Our robot's forearm runs at right angles to the elbow's axis, beside the drive that turns it. This part connects the two, with wires inside. The datum is the elbow axis and the drive's seam face.

The drive is Ø116. It centres with a Ø91.94 pilot, 2 mm long, and its Ø27 hub reaches in 10 mm. Fifteen M4 screws enter at 45°, inward, crossing Ø77 at 2 mm depth in 22.5° steps, with 8 mm of grip. The sixteenth place, toward the forearm, has a 4 mm dowel, 5 mm long. The drive's housing has a zero mark in its rim, a notch 1.5 mm wide; when the arm is straight, one in this part's rim, toward the forearm, must face it.

The forearm's axis lies 62 mm behind the seam face, and its tube starts 80 mm out from the elbow axis. The tube is Ø86, bored to Ø79 for 41 mm, with a 6 mm pin hole 20 mm from its end, on the side away from the drive. It is never taken off.

Peak loads are 204 N·m of bending and 100 N·m of twist. 800 a year; people touch it.

The shape is a hollow quarter bend that narrows from Ø116 to Ø86. Milled, it would need two halves and a seam. I cast it in A356 in a metal die, with a sand core for the inside, and machine only the two ends.

Walls are 5 mm. The drive's end is a 14 mm plate, which gives the slanted threads their depth below the 2 mm recess; a Ø34 hole clears the hub.

The forearm joint is permanent, so it is bonded. A spigot of Ø78.88, 40 mm long, leaves 0.06 mm a side for adhesive. Under 100 N·m of twist the bond sees 100,000 / (2π × 39.4² × 40) = 0.26 MPa. A 6 mm pin through tube and spigot sets the angle and backs the bond up. The core leaves a Ø69 opening in the spigot, and at its root 204 N·m gives 204,000 / 20,000 = 10 MPa. The bend's outside is rounded and painted.

The model, in build123d:

```python
"""Elbow piece."""

from collections import namedtuple
from functools import cache
from math import cos, pi, radians, sin, tan
from types import SimpleNamespace as Sizes
from build123d import *

WRIST_OFFSET = 159
PITCH = {2: 0.4, 2.5: 0.45, 3: 0.5, 4: 0.7, 5: 0.8, 6: 1}
SLEEVE_SEAT = {2.5: 2, 3: 3}
DRILL_POINT = 140
BOND = 0.06
CLOCKING = 0.2  # room round a dowel's free end: the pilot centres, the dowel only clocks
LEAD, EDGE = 0.5, 0.3  # lead-in chamfer, broken edge
RECESS = 2  # depth of a port's centring recess
SEAL_WIDTH = 4
SKIRT = 2.5
RIM_GAP = 0.3
LINK_TILT = 45  # of the screws from a drive to its neighbour, so that a straight driver passes the gear
SHOULDER_WALL, SNAP_PLAY, SNAP_LAND = 2, 0.1, 1.5  # behind the front bearing, and beside its snap rings
MARK_WIDTH, MARK_DEPTH, MARK_REACH = 1.5, 2, 1.2  # the zero marks that face each other across each seam
GASKET_SET = 2
CORNERS = 45  # angle of the cap screws and of the bearing plate's legs to the port
RING_THICK = 1.5
READER_GAP = 0.8
READER_THICK = 3
MOUNT = 3
TUBE_GAP = 1
BUSH_SEAT = 1.5
BUSH_OVAL = 2.4
HUB = 4.5
HUB_GAP = 0.5
ARM_BOARD = Sizes(d=94, flat=36, hole=19, circle=85, screw=3, gap=3, pad=(60, 12, 17.7), wire=2.6, lead=1.6, notch=12, bend=8, sockets={
    "side": ("Power link socket", 36, 0, 0), "centre": ("Power link socket", -17.5, 0, 0), "motor": ("Power motor socket", 0, 36, 90),
    "brake": ("Two-pin socket", -14, -35.3, 270), "encoder": ("Encoder socket", 8, -35.3, 270)})
WRIST_BOARD = Sizes(d=71, flat=31, hole=13, circle=64, screw=2.5, gap=2, pad=(42, 11, 14.5), wire=1.8, lead=1.2, notch=8, bend=6.5, sockets={
    "side": ("Flat power socket", 30.5, -7, 0), "side signal": ("Flat signal socket", 30.5, 7, 0), "centre": ("Flat power socket", -7.5, -2, 0), "centre signal": ("Flat signal socket", 7.5, 2, 180),
    "motor": ("Flat motor socket", 0, 30.5, 90), "brake": ("Two-pin socket", -10, -30.3, 270), "encoder": ("Encoder socket", 5, -30.3, 270)})
Bolts = namedtuple("Bolts", "size circle count length grip")  # grip: how far a screw enters its thread
Snap = namedtuple("Snap", "thick wall depth")  # a snap ring's section, and the depth of its groove
LARGE = Sizes(
    name="Large", front_d=148, rear_d=149.5, front=95, rear=82, port=88, port_d=148, blend=10,
    ring_width=12, ring_height=5.5, cap_wall=3, cap_bolts=Bolts(3, 138, 4, 16, 5.6),
    bore=143, port_plate=16, port_hole=44, recess=116, bulkhead=9,  # inside of the housing
    gear=32, ratio=120, gear_d=142, race_d=118, race_width=25, inner_width=19, roller=6, spline_d=110, spline_width=15, cup_d=81, brim=4, brim_bore=112, oring_d=115,  # gear
    output_bolts=Bolts(5, 100, 16, 30, 8.5), link_bolts=Bolts(5, 101, 16, 20, 9), housing_bolts=Bolts(5, 132, 12, 30, 9), dowel=5, output_dowel=24, carrier_dowel=20,
    flange=10, hub=11, tube_d=25, tube_bore=21, end_d=30, drive_d=38, flats=35, rotor_bore=45,  # output flange and shafts
    bearing=("6808", 40, 52, 7), tube_bearing=("6705", 25, 32, 4), snap=Snap(1.5, 2.3, 0.6), nose_seal=37, shaft_seal=55,
    stator_d=104, stator_bore=66, stack=30, end_turns=6, watts=900, carrier_d=118, carrier_flange=8, floor=4,  # motor
    plate=8, spring=1.5, plate_bolts=Bolts(3, 110, 4, 16, 7), brake_d=90, brake_width=20, brake_nm=5, brake_bolts=Bolts(4, 80, 3, 20, 7),
    output_ring=(36, 46), motor_ring=(50, 62), window=56, board=ARM_BOARD, wire=ARM_BOARD.wire, leg_circle=110,
    rated=280, peak=450, speed=120,
    grams=dict(outer=940, inner=740, spline=390, flexspline=270, generator=400, stator=1250, rotor=420, brake=760, disc=90, bearing=33, tube_bearing=7))
MEDIUM = Sizes(
    name="Elbow", front_d=116, rear_d=117, front=76, rear=70, port=68, port_d=114, blend=8,
    ring_width=12, ring_height=5, cap_wall=3, cap_bolts=Bolts(3, 105, 4, 16, 5.6),
    bore=110.6, port_plate=15, port_hole=34, recess=92, bulkhead=7,  # inside of the housing
    gear=25, ratio=100, gear_d=110, race_d=92, race_width=20, inner_width=12.5, roller=5, spline_d=85, spline_width=12, cup_d=63.5, brim=3.5, brim_bore=85, oring_d=88,  # gear
    output_bolts=Bolts(4, 77, 16, 25, 6.5), link_bolts=Bolts(4, 77, 16, 20, 8), housing_bolts=Bolts(4, 102, 12, 25, 8), dowel=4, output_dowel=20, carrier_dowel=16,
    flange=9, hub=10, tube_d=20, tube_bore=16, end_d=25, drive_d=29, flats=27, rotor_bore=35,  # output flange and shafts
    bearing=("6806", 30, 42, 7), tube_bearing=("6704", 20, 27, 4), snap=Snap(1.5, 2.3, 0.6), nose_seal=32, shaft_seal=45,
    stator_d=80, stator_bore=50, stack=24, end_turns=5, watts=600, carrier_d=92, carrier_flange=6.5, floor=3.5,  # motor
    plate=8, spring=1.5, plate_bolts=Bolts(2.5, 85, 4, 16, 7), brake_d=70, brake_width=17, brake_nm=2.5, brake_bolts=Bolts(3, 62, 3, 16, 6),
    output_ring=(31, 41), motor_ring=(45, 57), window=44, board=ARM_BOARD, wire=WRIST_BOARD.wire, leg_circle=ARM_BOARD.circle,
    rated=140, peak=204, speed=180,
    grams=dict(outer=450, inner=330, spline=190, flexspline=135, generator=200, stator=600, rotor=190, brake=390, disc=45, bearing=26, tube_bearing=6))
SMALL = Sizes(
    name="Wrist", front_d=88, rear_d=90, front=59, rear=50, port=55, port_d=87, blend=7,
    ring_width=8.5, ring_height=3.5, cap_wall=2, cap_bolts=Bolts(2.5, 81, 4, 12, 4.7),
    bore=82.8, port_plate=11.5, port_hole=26, recess=72, bulkhead=6,  # inside of the housing
    gear=20, ratio=100, gear_d=82, race_d=70.5, race_width=15, inner_width=7.5, roller=3, spline_d=68, spline_width=8, cup_d=51, brim=3, brim_bore=66, oring_d=67,  # compact gear
    output_bolts=Bolts(3, 60, 16, 18, 4.5), link_bolts=Bolts(3, 59, 16, 16, 5.5), housing_bolts=Bolts(3, 76, 12, 18, 4), dowel=3, output_dowel=16, carrier_dowel=14,
    flange=7, hub=8, tube_d=15, tube_bore=12, end_d=20, drive_d=24, flats=22, rotor_bore=28,  # output flange and shafts
    bearing=("6705", 25, 32, 4), tube_bearing=("6702", 15, 21, 4), snap=Snap(1.2, 1.5, 0.5), nose_seal=26, shaft_seal=35,
    stator_d=60, stator_bore=38, stack=16, end_turns=4, watts=220, carrier_d=69.4, carrier_flange=5, floor=2.5,  # motor
    plate=5, spring=1, plate_bolts=Bolts(2, 64, 4, 10, 4), brake_d=51, brake_width=13, brake_nm=1, brake_bolts=Bolts(2.5, 44, 3, 12, 4.5),
    output_ring=(25, 35), motor_ring=(39, 49), window=34, board=WRIST_BOARD, wire=WRIST_BOARD.wire, leg_circle=WRIST_BOARD.circle,
    rated=52, peak=100, speed=180,
    grams=dict(outer=160, inner=90, spline=85, flexspline=55, generator=90, stator=230, rotor=62, brake=150, disc=18, bearing=7, tube_bearing=4))
for s in (LARGE, MEDIUM, SMALL):  # the levels of the stack, from the seam to the cap
    s.length = s.front + s.rear
    s.z_race = s.flange + s.spline_width
    s.z_brim = s.z_race + s.race_width
    s.z_carrier = s.z_brim + s.brim
    s.z_bulkhead = s.z_carrier + s.carrier_flange
    s.z_heads = s.z_bulkhead + s.bulkhead
    s.z_floor = s.z_carrier + s.floor
    s.z_shoulder = s.z_floor - SHOULDER_WALL
    s.z_front_bearing = s.z_shoulder - s.bearing[3]
    s.z_snap = s.z_front_bearing - s.snap.thick - SNAP_PLAY
    s.z_seal = s.z_snap - SNAP_LAND - SEAL_WIDTH
    s.z_stack = s.z_floor + 1 + s.end_turns
    s.z_windings = s.z_stack + s.stack + s.end_turns
    s.plate_pilot = s.bearing[3] + 2 * s.spring + 0.5 - s.plate
    s.z_plate = s.z_windings + 1 + s.plate_pilot
    s.z_rear_bearing = s.z_plate - s.plate_pilot
    s.z_brake = s.z_plate + s.plate
    s.z_tail = s.z_brake + s.brake_width
    s.z_hub = s.z_tail + HUB_GAP
    s.z_output_hub = s.z_hub + HUB + HUB_GAP
    s.z_rings = s.z_output_hub + HUB
    s.z_reader = s.z_rings + RING_THICK + READER_GAP
    s.z_mount = s.z_reader + READER_THICK
    s.z_tube_end = s.z_mount + MOUNT - BUSH_SEAT - TUBE_GAP
    s.z_tube_bearing = s.z_tube_end - s.tube_bearing[3]
    s.z_board = s.z_mount + MOUNT + s.board.gap
    s.z_rebate = s.length - s.cap_wall - GASKET_SET
    s.z_sleeve = s.z_rebate - SLEEVE_SEAT[s.cap_bolts.size]
    s.mount_flat = max(s.board.flat, round(s.leg_circle / 2 * cos(radians(CORNERS))) + 5)
    s.reader_bore, s.reader_circle, s.reader_d = s.tube_bearing[2] + 3, s.motor_ring[1] + 2, s.motor_ring[1] + 8
    s.leg_bore = max(s.brake_d + 2, s.reader_d + 1)
    s.lead_radius = s.brake_d / 2 + s.board.lead / 2 + 0.6
    s.seam_bore = s.front_d - 2 * SKIRT
    s.rim_d = s.seam_bore - 2 * RIM_GAP
    s.bush_width = s.tube_bore - BUSH_OVAL
    s.body_d = s.carrier_d - 0.4
    s.register_d = s.cup_d + 4
    s.z_cartridge_heads = s.z_bulkhead - s.plate_bolts.size - EDGE
    s.cartridge_bolts = s.plate_bolts._replace(circle=s.housing_bolts.circle, count=3, grip=s.z_brim - s.z_cartridge_heads + s.plate_bolts.length)
FOREARM_D = 86
FOREARM_WALL = 4
TUBE_SEAT = 1
ELBOW_REACH, ELBOW_FULLNESS = 80, 2.25
FOREARM_PLANE = WRIST_OFFSET - SMALL.front - SMALL.port
ELBOW_RISE = LARGE.port + LARGE.front - MEDIUM.front - FOREARM_PLANE
ELBOW_WALL, ELBOW_PLATE, SPIGOT_LENGTH, SPIGOT_BORE = 5, 14, 40, 69
SPIGOT_PIN = 6


def polar(circle, count, first=0):
    """Points evenly spaced on a circle of that diameter."""
    return [(circle / 2 * cos(a), circle / 2 * sin(a)) for a in (radians(first + 360 * k / count) for k in range(count))]


def level(z, way=1):
    """A face at height z that looks up or down."""
    return Plane((0, 0, z), (1, 0, 0), (0, 0, way))


def radial(angle, radius, z):
    """A face that looks outward from the z axis."""
    out = Vector(cos(radians(angle)), sin(radians(angle)))
    return Plane(out * radius + Vector(0, 0, z), (0, 0, 1), out)


def contour(corners):
    """A turned outline as (radius, z, centre of the arc that ends there).

    A corner is (diameter, z); a third figure chamfers it, or rounds it if negative.
    """
    points, out = [Vector(c[0] / 2, c[1]) for c in corners], []
    for k, corner in enumerate(corners):
        here = points[k]
        if len(corner) == 2:
            out.append((here.X, here.Y, None))
            continue
        back, on = (points[k - 1] - here).normalized(), (points[(k + 1) % len(points)] - here).normalized()
        half = radians(back.get_angle(on)) / 2
        leg = corner[2] if corner[2] > 0 else -corner[2] / tan(half)
        centre = here + (back + on).normalized() * (leg / cos(half))
        a, b = here + back * leg, here + on * leg
        out += [(a.X, a.Y, None), (b.X, b.Y, (centre.X, centre.Y) if corner[2] < 0 else None)]
    return out


def section(corners):
    """The half section of a round piece, as a sketch on the XZ plane."""
    path = contour(corners)
    with BuildSketch(Plane.XZ) as sketch:
        with BuildLine():
            for before, (r, z, centre) in zip(path[-1:] + path, path):
                a, b = Vector(before[:2]), Vector(r, z)
                if centre:
                    c = Vector(centre)
                    ThreePointArc(a, c + (a + b - c * 2).normalized() * (a - c).length, b)
                else:
                    Line(a, b)
        make_face()
    return sketch.sketch


Holes = namedtuple("Holes", "kind d depth face spots through pitch sink", defaults=(False, None, None))


def tapped(bolts, face, first, through=0):
    """Threads for a ring of screws: blind, the tap goes 1.7 pitches past the screw's tip."""
    return Holes("tap", bolts.size, through or round(bolts.grip + 1.7 * PITCH[bolts.size], 1), face, polar(bolts.circle, bolts.count, first), bool(through))


def pilot_hole(holes):
    """Diameter and depth of the drill, which goes ahead of a tap or reamer."""
    if holes.kind in ("drill", "flat"):
        return holes.d, holes.depth
    if holes.kind == "ream":
        return holes.d - 0.2, holes.depth + 0.6
    pitch = holes.pitch or PITCH[holes.d]
    return holes.d - pitch, holes.depth + 1.6 * pitch


def cut_holes(*groups):
    """Cuts groups of holes into the part that is being built; blind ones end in the drill's point."""
    for holes in groups:
        shape = [(0, 0), (holes.d, 0), (holes.d, -holes.depth), (0, -holes.depth)]
        if holes.kind != "flat" and not holes.through:
            d, depth = pilot_hole(holes)
            shape[3:] = [(d, -holes.depth), (d, -depth)] * (d < holes.d) + [(0, -depth - d / 2 / tan(radians(DRILL_POINT / 2)))]
        if holes.sink:
            shape[1:2] = [(holes.sink, 0), (holes.d, (holes.d - holes.sink) / 2)]
        tool = Solid.revolve(Face(Wire.make_polygon([(d / 2, 0, z) for d, z in shape])), 360, Axis.Z)
        add([holes.face * Pos(x, y) * tool for x, y in holes.spots], mode=Mode.SUBTRACT)


def clocking_hole(dowel, depth, face, circle, angle=0, through=False):
    return Holes("drill", dowel + CLOCKING, depth, face, polar(circle, 1, angle), through)


def port_dowel_hole(face, bolts, dowel):
    """In the floor of a port's recess."""
    return clocking_hole(dowel, dowel + 2, face.offset(-RECESS), bolts.circle)


def link_angles(s):
    """The slanted screws stand between those of the gear; the dowel takes the first place of their ring."""
    return [360 * k / s.link_bolts.count for k in range(1, s.link_bolts.count)]


def link_face(s, angle, rise, port=Plane.XY):
    """A face square to a slanted screw, that far along it from the floor of the port's recess."""
    return Plane(port.location * Rot(0, 0, angle) * Pos(s.link_bolts.circle / 2, 0, -RECESS) * Rot(0, LINK_TILT, 0) * Pos(0, 0, rise))


def link_threads(s, port):
    """The slanted threads in a port that carries a drive of that size."""
    bolts, lead = s.link_bolts, s.link_bolts.size / 2 * tan(radians(LINK_TILT))
    return [tapped(bolts._replace(grip=bolts.grip + lead), link_face(s, angle, lead, port), 0)._replace(spots=[(0, 0)]) for angle in link_angles(s)]


def recess_outline(d, hole, depth):
    """The room of a centring recess and its cable hole, below z = 0."""
    return [(0, 0), (d + 2 * LEAD, 0), (d, -LEAD), (d, -RECESS), (hole, -RECESS), (hole, -depth), (0, -depth)]


def port_recess(face, d, hole, depth):
    return face * Solid.revolve(section(recess_outline(d, hole, depth)).face(), 360, Axis.Z)


Mark = namedtuple("Mark", "face d angle")


def zero_mark(mark):
    """The room of a round-ended notch in a rim."""
    with BuildPart() as notch:
        with BuildSketch(mark.face):
            with PolarLocations(mark.d / 2, 1, mark.angle):
                SlotOverall(2 * MARK_REACH, MARK_WIDTH)
        extrude(amount=-MARK_DEPTH)
    return notch.part


def spigot_pin_hole(d, place=Pos()):
    """Reamed through tube and spigot; the pin clocks the forearm and holds it beside the bond."""
    return Holes("ream", SPIGOT_PIN, (d - SPIGOT_BORE) / 2 + 1, Plane(place * radial(0, d / 2, SPIGOT_LENGTH / 2).location), [(0, 0)], True)


@cache
def elbow_body(wall=0):
    """A quarter bend that narrows from the elbow's barrel to the forearm; with a wall, the room inside it."""
    def reach(along, up, a, power):
        return ((abs(cos(a)) / along) ** power + (abs(sin(a)) / up) ** power) ** (-1 / power)

    big, small, steps, rows = MEDIUM.front_d / 2, FOREARM_D / 2, 8, []
    for k in range(steps + 1):
        t = k / steps
        a = t * pi / 2
        near, far = reach(ELBOW_REACH - big, ELBOW_RISE - small, a, 2), reach(ELBOW_REACH + big, ELBOW_RISE + small, a, ELBOW_FULLNESS)
        across = Vector(-cos(a), 0, sin(a))
        centre, deep, wide = Vector(ELBOW_REACH, 0, 0) + across * (near + far) / 2, (far - near) / 2 - wall, big + (small - big) * t * t * (3 - 2 * t) - wall
        rows.append([[centre + across * (side * deep * sin(b * pi / 12)) + Vector(0, wide * cos(b * pi / 12), 0) for b in range(13)] + [across * (side * deep * pi / 12)] for side in (1, -1)])
    arcs = [[Edge.make_spline(half[:13], [half[13], -half[13]], parameters=list(range(13)), scale=False) for half in row] for row in rows]
    skins = [Face.make_gordon_surface([pair[i] for pair in arcs], [Edge.make_spline([row[i][b] for row in rows], parameters=list(range(steps + 1))) for b in range(0, 13, 3)]) for i in (0, 1)]
    return Solid(Shell([*skins, Face(Wire(arcs[0])), Face(Wire(arcs[-1]))]))


ELBOW_FACE, SPIGOT_FACE = level(0, -1), radial(0, ELBOW_REACH, ELBOW_RISE)
ELBOW_MARK = Mark(ELBOW_FACE, MEDIUM.front_d, 0)
SPIGOT_D = FOREARM_D - 2 * FOREARM_WALL + TUBE_SEAT - 2 * BOND


def elbow_room():
    """The cored inside, from the port plate out through the spigot."""
    with BuildPart() as room:
        add(elbow_body(ELBOW_WALL))
        split(bisect_by=level(ELBOW_PLATE), keep=Keep.TOP)
        split(bisect_by=SPIGOT_FACE.offset(-ELBOW_WALL), keep=Keep.BOTTOM)
        with Locations(SPIGOT_FACE.offset(-ELBOW_WALL - 1)):
            Cylinder(SPIGOT_BORE / 2, SPIGOT_LENGTH + ELBOW_WALL + 6, align=(Align.CENTER, Align.CENTER, Align.MIN))
    return room.part


def elbow_holes():
    return dict(port=[port_dowel_hole(ELBOW_FACE, MEDIUM.output_bolts, MEDIUM.dowel)], slanted=link_threads(MEDIUM, ELBOW_FACE))


with BuildPart() as part:
    add(elbow_body())
    add(SPIGOT_FACE * Solid.revolve(section([(0, 0), (SPIGOT_D, 0), (SPIGOT_D, SPIGOT_LENGTH, 1), (0, SPIGOT_LENGTH)]).face(), 360, Axis.Z))
    add(elbow_room(), mode=Mode.SUBTRACT)
    add(port_recess(ELBOW_FACE, MEDIUM.recess, MEDIUM.port_hole, ELBOW_PLATE + 1), mode=Mode.SUBTRACT)
    cut_holes(*elbow_holes()["port"], *elbow_holes()["slanted"], spigot_pin_hole(SPIGOT_D, SPIGOT_FACE.location))
    add(zero_mark(ELBOW_MARK), mode=Mode.SUBTRACT)

result = part.part
```
